Background: in a small robot each driven wheel has its own shaft and bearings, so that the gearmotor carries no wheel load. This part holds them in the robot's side wall. Distances in mm along the axle from the wall's seat face, outward positive.

- Wall: bore 46, 7 to 8 thick, four M4 threads on 54 at 45 degrees. The unit goes in from outside.
- Motor flange: meets the part at −15.5, with a register 32 across and 1.5 long, and four M3 screws on 39 at 45 degrees.
- Coupling: 22 across, 23.2 over its screw head, turns inside as far as +7.5.
- Bearings: two of 8 x 22 x 7 with 8 between them, from +11.5 to +33.5; the inner rings turn.
- Wheel: middle at +39.5, tread 60 wide. Its hub's 18 mm collar starts at +35.5, and its hollow leaves 104 across.
- Load: 97 N, at worst on the tread's outer edge.
- Two per robot, 600 a year.

Gearmotor, bearings and wall must share one axis. That makes this a turned part, with spigot, motor register and bearing bore cut in one chucking from 6061 bar.

A 63 mm flange, 5 mm thick, seats on the wall. Beyond it a 32 mm barrel reaches into the wheel, so the outer bearing's middle is 9.5 mm from the wheel's. At the barrel's root the edge load gives 97 × 64.5 = 6.3 Nm on a 32/26 mm tube, about 3.5 MPa, so strength is no concern.

The bore is 22.01 mm, a sliding fit, because the load stands still on the outer rings. The bearings enter from the motor's side against a 1.5 mm lip with a 19 mm bore, and a circlip groove 23 mm across shuts them in. The lip ends 0.5 mm short of the wheel's collar. The coupling turns in a 26 mm room, which clears its screw head by 1.4 mm. The M3 threads in the inner end are 7 mm deep.

The part in FreeCAD (millimetres):

```python
"""Bearing housing."""

import FreeCAD as App
import Part
from FreeCAD import Vector
from math import cos, radians, sin, tan

TAP_DRILL = {3: 2.5, 4: 3.3, 5: 4.2}
CLEAR = {3: 3.4, 4: 4.5, 5: 5.5}
LEAD = 0.5  # lead-in chamfer
SEAT_X = 110.5
GEAR_X = 91
GEAR_SHAFT_L = 15
GEAR_FLAT_L = 9
FLANGE_T = 4
REGISTER_D = 32
REGISTER_L = 1.5
FLANGE_PCD = 39
HOUSING_X, HOUSING_END = GEAR_X + FLANGE_T, 145.5
SPIGOT_D, HOUSING_D, HOUSING_T, HOUSING_PCD, BARREL_D = 46, 63, 5, 54, 32
SPIGOT_PLAY, FLANGE_THREAD, ROOM_D = 0.04, 7, 26
SPACER_L = 8
DRIVE_BEARING = (22, 7, 12.5)
DRIVE_BORE = 22.01
CLIP_GROOVE = 1.1
DRIVE_CLIP_D = 23
DRIVE_LIP_X = HOUSING_END - 1.5
DRIVE_BEARING_X = (DRIVE_LIP_X - 2 * DRIVE_BEARING[1] - SPACER_L, DRIVE_LIP_X - DRIVE_BEARING[1])
DISC_T = 8.5
DISC_GAP = 0.5
CLAMP_X = GEAR_X + GEAR_SHAFT_L - GEAR_FLAT_L
DISC_X = CLAMP_X + GEAR_FLAT_L + DISC_GAP
HEAD_X, HEAD_T = DISC_X + DISC_T + DISC_GAP, 2.5


def polar(pcd, count, start=0):
    return [(pcd / 2 * cos(radians(start + k * 360 / count)), pcd / 2 * sin(radians(start + k * 360 / count))) for k in range(count)]


HOUSING_HOLES = polar(HOUSING_PCD, 4, 45)
FLANGE_HOLES = polar(FLANGE_PCD, 4, 45)


def section(points):
    """A half section of (radius, height) corners, to be revolved about z."""
    corners = [Vector(r, 0, z) for r, z in points]
    return Part.Face(Part.makePolygon(corners + corners[:1]))


def tapped(size, depth, further=1.5):
    """The room of a blind tapped hole, from z = 0 down."""
    r, core = size / 2, TAP_DRILL[size] / 2
    bottom = depth + further
    profile = section([(0, 0), (r, 0), (r, -depth), (core, -depth), (core, -bottom), (0, -bottom - core * tan(radians(20)))])
    return profile.revolve(Vector(0, 0, 0), Vector(0, 0, 1), 360)


def housing_profile():
    """Outside, then inside, from the motor's end; heights from that end."""
    seat, end, lip = SEAT_X - HOUSING_X, HOUSING_END - HOUSING_X, DRIVE_LIP_X - HOUSING_X
    spigot, flange, barrel, bore = (SPIGOT_D - SPIGOT_PLAY) / 2, HOUSING_D / 2, BARREL_D / 2, DRIVE_BORE / 2
    register, room = REGISTER_L + 1, HEAD_X + HEAD_T + 1 - HOUSING_X
    outside = [(spigot - LEAD, 0), (spigot, LEAD), (spigot, seat), (flange - LEAD, seat), (flange, seat + LEAD), (flange, seat + HOUSING_T - LEAD),
               (flange - LEAD, seat + HOUSING_T), (barrel + 2, seat + HOUSING_T), (barrel, seat + HOUSING_T + 2), (barrel, end - 1), (barrel - 1, end)]
    inside = [(REGISTER_D / 2 + LEAD, 0), (REGISTER_D / 2, LEAD), (REGISTER_D / 2, register), (ROOM_D / 2, register), (ROOM_D / 2, room),
              (bore + LEAD, room), (bore, room + LEAD), (bore, lip), (9.5, lip), (9.5, end)]
    return outside, inside


outside, inside = housing_profile()
screw_hole = tapped(3, FLANGE_THREAD).rotated(Vector(0, 0, 0), Vector(1, 0, 0), 180)
housing = section(outside + inside[::-1]).revolve(Vector(0, 0, 0), Vector(0, 0, 1), 360)

cuts = [Part.makeCylinder(DRIVE_CLIP_D / 2, CLIP_GROOVE, Vector(0, 0, DRIVE_BEARING_X[0] - HOUSING_X - CLIP_GROOVE))]
cuts += [Part.makeCylinder(CLEAR[4] / 2, HOUSING_END - HOUSING_X, Vector(x, y, 0)) for x, y in HOUSING_HOLES]
cuts += [screw_hole.translated(Vector(x, y, 0)) for x, y in FLANGE_HOLES]
for tool in cuts:
    housing = housing.cut(tool)

result = housing.removeSplitter()
Part.show(result)
```
